Design the plate that guides four radial sliders between a motor pod and a cam. 30 a year, under water.

Datum: plate axis, z forward from the rear face.
- Pod nose behind: Ø34, four M2.5 threads on radius 14.5 at 60, 120, 240 and 300°.
- Shaft Ø10, in a flanged bush 12 outside, 4 long. Cam face at z 16.
- Sliders at 0, 90, 180, 270°: 11.7 wide, wheels Ø8, 18 over their faces, axles at z 7.3.
- Slider reference radius: 16.7 to 58.3 at 0/180°, 28.4 to 58.3 at 90/270°. Axles lie 8.7 inside and 9.8 outside it. A neck leaves rearward from 1.8 outside it. A Ø6 roller points forward at it (0/180°) or 5.4 inside it.
- Cover ring: bore 146.4, lugs at z 8 on radius 69 at 45° and every 90°, 2.2 screws.
- Foam blocks 10 thick fill two opposite quarters.

Each slider is pushed with 17 N at z 18 and resisted at z -33.

The push and its resistance are 51 mm apart, so each slider tries to tip: 17 × 51 / 18.5 = 47 N on each axle. Plain slides of that length would not jam: the push lies only 18 - 7.3 = 10.7 mm from their middle, so that takes a friction of 18.5 / (2 × 10.7) = 0.86. But they would waste most of the push. At a friction of 0.3, which wet nylon can reach, only (1 - 0.6 × 10.7 / 18.5) / (1 + 0.6 × 40.3 / 18.5) = 28% of it gets through. I give each slider a tunnel, in which its wheels roll on floor and roof.

The tunnels are 18.8 mm wide and 8.3 mm high, for 0.3 mm of play on the wheels. A 12.4 mm slot in the floor passes the neck, and a 6.3 mm slot in the roof guides the roller, which keeps the slider straight. Floor and roof are about 3 mm thick. The tunnels are open at the rim, so sliders roll in from outside and the cover ring shuts them in.

Between the tunnels lies a 1 mm web, which leaves room for the foam, with four bosses at its edge for the cover ring's screws. A 38 mm hub carries the bush's reamed seat and the four sunk pod screws. At 14.5 mm thick, the plate clears the cam by 1.5 mm.

Such closed tunnels suit sintered PA12, built flat so that the tracks lie in the layers.

CAD program (build123d, mm):

```python
"""Guide plate. Four tunnels, open at the rim. A slider's wheels run on the floor and roof, its neck in the floor's slot and its guide roller in the roof's."""

from math import cos, radians, sin
from build123d import *

PLAY = 0.3
SMALL_PILOT = 1.7
BUSH_OD = 12
POD_D = 34
NOSE_SCREW_D = 2.5
NOSE_SCREW_R = 14.5
NOSE_SCREW_SINK = 1.5
POD_SHAFT_HOLE = 10.6
SHOULDER_R = 75
SHORT_ARM = 45
SHORT_ANGLE = -15
GRIP = -28
SHUT = -10
OPEN = 29
PLATE_D = 150
RIM_WALL = 1.8
PLATE_T = 14.5
PLATE_WEB = 1
TUNNEL_W = 18.8
TUNNEL_WALL = 2
SLOT_W = 12.4
PLATE_SCREWS = (60, 120, 240, 300)
RIM_SCREWS = (45, 135, 225, 315)
RIM_SCREW_R = 69
RIM_BOSS_D = 6
RIM_BOSS_L = 8
FOLLOWER_R0, STAGGER = 16.7, 5.4  # the rollers of the sliders at 90 and 270 degrees stand that much further in
ROLLER_D = 6
WHEEL_D = 8
AXLE_AT = 7.3
AXLES = (-8.7, 9.8)
SUB = Mode.SUBTRACT
LOW = (Align.CENTER, Align.CENTER, Align.MIN)


def polar(r, angle):
    return r * cos(radians(angle)), r * sin(radians(angle))


PIN_GRIP, PIN_SHUT, PIN_R, PIN_OPEN = (SHOULDER_R + SHORT_ARM * sin(radians(SHORT_ANGLE + a)) for a in (GRIP, SHUT, 0, OPEN))
RIM_BORE, SLIDER_HEEL = PLATE_D - 2 * RIM_WALL, POD_D / 2 + 1.5 - FOLLOWER_R0


def block(xs, ys, zs, mode=Mode.ADD):
    """A box between two values of each coordinate."""
    with Locations((sum(xs) / 2, sum(ys) / 2, sum(zs) / 2)):
        Box(abs(xs[1] - xs[0]), abs(ys[1] - ys[0]), abs(zs[1] - zs[0]), mode=mode)


def boss(d, start, end, mode=Mode.ADD):
    """A cylinder from point to point."""
    way = Vector(end) - Vector(start)
    with Locations(Plane(origin=start, z_dir=way)):
        Cylinder(d / 2, way.length, align=LOW, mode=mode)


def hole(d, start, end, lead=0):
    """A hole from point to point, with a lead-in chamfer at its start."""
    boss(d, start, end, SUB)
    if lead:
        with Locations(Plane(origin=start, z_dir=Vector(end) - Vector(start))):
            Cone(d / 2 + lead, d / 2, lead, align=LOW, mode=SUB)


r, track, half, guide = (RIM_BORE - PLAY) / 2, (WHEEL_D + PLAY) / 2, TUNNEL_W / 2, (ROLLER_D + PLAY) / 2
with BuildPart() as plate:
    with BuildSketch():
        with PolarLocations(0, 2, angular_range=180):
            Rectangle(PLATE_D, TUNNEL_W + 2 * TUNNEL_WALL)
        Circle(POD_D / 2 + 2)
        Circle(r, mode=Mode.INTERSECT)
    extrude(amount=PLATE_T)
    Cylinder(r, PLATE_WEB, align=LOW)
    with Locations([polar(RIM_SCREW_R, a) for a in RIM_SCREWS]):
        boss(RIM_BOSS_D, (0, 0, 0), (0, 0, RIM_BOSS_L))
        hole(SMALL_PILOT, (0, 0, RIM_BOSS_L), (0, 0, 0), 0.3)
    for turn, inmost, stagger in ((0, FOLLOWER_R0 - 0.5, 0), (90, FOLLOWER_R0 + PIN_SHUT - PIN_GRIP - 0.5, STAGGER)):
        with PolarLocations(0, 2, start_angle=turn):
            block((inmost + AXLES[0] - WHEEL_D / 2, PLATE_D), (-half, half), (AXLE_AT - track, AXLE_AT + track), SUB)
            block((inmost + SLIDER_HEEL, PLATE_D), (-SLOT_W / 2, SLOT_W / 2), (0, AXLE_AT), SUB)
            block((inmost - stagger - ROLLER_D / 2, PLATE_D), (-guide, guide), (AXLE_AT, PLATE_T), SUB)
    hole(POD_SHAFT_HOLE, (0, 0, 0), (0, 0, AXLE_AT), 0.4)
    hole(BUSH_OD, (0, 0, PLATE_T), (0, 0, AXLE_AT - track), 0.4)
    with Locations([polar(NOSE_SCREW_R, a) for a in PLATE_SCREWS]):
        hole(NOSE_SCREW_D + 0.4, (0, 0, PLATE_T), (0, 0, 0))
        hole(5.2, (0, 0, PLATE_T), (0, 0, PLATE_T - NOSE_SCREW_SINK))

result = plate.part
```
